The pump lever of a workshop press, a tube 14.3 mm wide, 28.6 mm high and 625 mm long that weighs under 1 kg, comes off for transport and storage and needs a place to lie, level, across the outside of the right-hand uprights. The holder goes on a flat cross-bar between those uprights, which are 130 mm apart, at two M6 threads 22 mm apart, one above the other on the midline. Measured outward from the bar's face, a 3 mm wire rope runs up the midline at 26.5 mm and must stay free, and the uprights' outer edges are at 36.8 mm; rooms are damp, and we build 1,500 presses a year.

A long lever lies steadily on two supports, and the rope needs the middle free. So the hook is a U: a back with two 6.6 mm holes and an arm at each side, 128 mm over both, 1 mm clear of each upright. The rope runs up between the arms.

Each arm has an open-topped mouth from 43 to 62 mm out. That puts the lever at least 6 mm outside the uprights' edges and well clear of the rope. The mouth is 19 mm wide, 4.7 mm more than the lever, so it drops in easily. The outer finger stands 36 mm above the mouth's floor, about 7 mm higher than the lever's top, so a knock won't roll it out. Floor corners have a 9 mm radius and the tips 4 mm.

It is one laser-cut blank of 3.04 mm S235 with two folds, so nothing needs welding. It is tumbled, then zinc plated against the damp.

The part in build123d (millimetres):

```python
"""Hook. Holds the lever when it is taken off."""

import math
from build123d import *

UP = (Align.CENTER, Align.CENTER, Align.MIN)
PX = (1, 0, 0)
PY = (0, 1, 0)
PZ = (0, 0, 1)
SIDES = (-1, 1)
CLEARANCE = {4: 4.5, 5: 5.5, 6: 6.6, 8: 9, 10: 11}  # ISO 273 holes for metric screws
LEG_GAP = 130
LEG_IN = LEG_GAP / 2
HOLE_PITCH = 165
SPACER_Z0 = 503
SPACER_ZS = [SPACER_Z0 + 2 * HOLE_PITCH * i for i in range(3)]
HOOK_T, HOOK_HALF, HOOK_REACH, HOOK_H = 3.04, LEG_IN - 1, 75, 49
HOOK_MOUTH, HOOK_FLOOR, HOOK_TIP_H = (43, 62), 10, 46
HOOK_HEEL_R, HOOK_FLOOR_R, HOOK_TIP_R = 14, 9, 4
HOOK_Z = 1140
HOOK_SCREW_PITCH = 22
HOOK_SCREW_ZS = [SPACER_ZS[2] + s * HOOK_SCREW_PITCH / 2 for s in SIDES]


def both_sides(edge):
    """The corners of a symmetric outline from those of its right side, bottom to top."""
    return [*edge, *((-u, v) for u, v in reversed(edge) if u)]


def outline(corners, mode=Mode.ADD):
    """A polygon in the open sketch, whichever way round its corners are listed."""
    area = sum(a[0] * b[1] - b[0] * a[1] for a, b in zip(corners, [*corners[1:], corners[0]]))
    Polygon(*(corners if area > 0 else corners[::-1]), align=None, mode=mode)


def corners_at(sketch, places):
    return [v for v in sketch.vertices() if any(math.dist((v.X, v.Y), p) < 0.01 for p in places)]


def drill(at, along, d, depth, point=True):
    """A drilled hole in the open part; without its point it is flat-bottomed."""
    with Locations(Plane(at, z_dir=along)):
        Cylinder(d / 2, depth, align=UP, mode=Mode.SUBTRACT)
        if point:
            with Locations((0, 0, depth)):
                Cone(d / 2, 0, 0.3 * d, align=UP, mode=Mode.SUBTRACT)


def channel(plane, inside, depth, t):
    """A folded U that is open downward: its back's outer face lies at 0, and it is bent at one thickness."""
    with BuildSketch(plane, mode=Mode.PRIVATE) as section:
        outline(both_sides([(inside, -t), (inside, -depth), (inside + t, -depth), (inside + t, 0)]))
        fillet(corners_at(section, both_sides([(inside + t, 0)])), 2 * t)
        fillet(corners_at(section, both_sides([(inside, -t)])), t)
    return section.sketch


near, far = HOOK_MOUTH
tip, floor = [(HOOK_REACH, HOOK_TIP_H), (far, HOOK_TIP_H)], [(far, HOOK_FLOOR), (near, HOOK_FLOOR)]
with BuildPart() as hook:
    extrude(channel(Plane((0, 0, 0), PY, PZ), HOOK_HALF - HOOK_T, HOOK_REACH, HOOK_T), amount=HOOK_H, dir=PZ)
    with BuildSketch(Plane.XZ) as arm:
        outline([(0, 0), (HOOK_REACH, 0), *tip, *floor, (near, HOOK_H), (0, HOOK_H)])
        fillet(corners_at(arm, [(HOOK_REACH, 0)]), HOOK_HEEL_R)
        fillet(corners_at(arm, floor), HOOK_FLOOR_R)
        fillet(corners_at(arm, [*tip, (near, HOOK_H)]), HOOK_TIP_R)
    extrude(amount=HOOK_HALF, both=True, mode=Mode.INTERSECT)
    for z in HOOK_SCREW_ZS:
        drill((0, 0, z - HOOK_Z), PX, CLEARANCE[6], HOOK_T)

result = hook.part
```
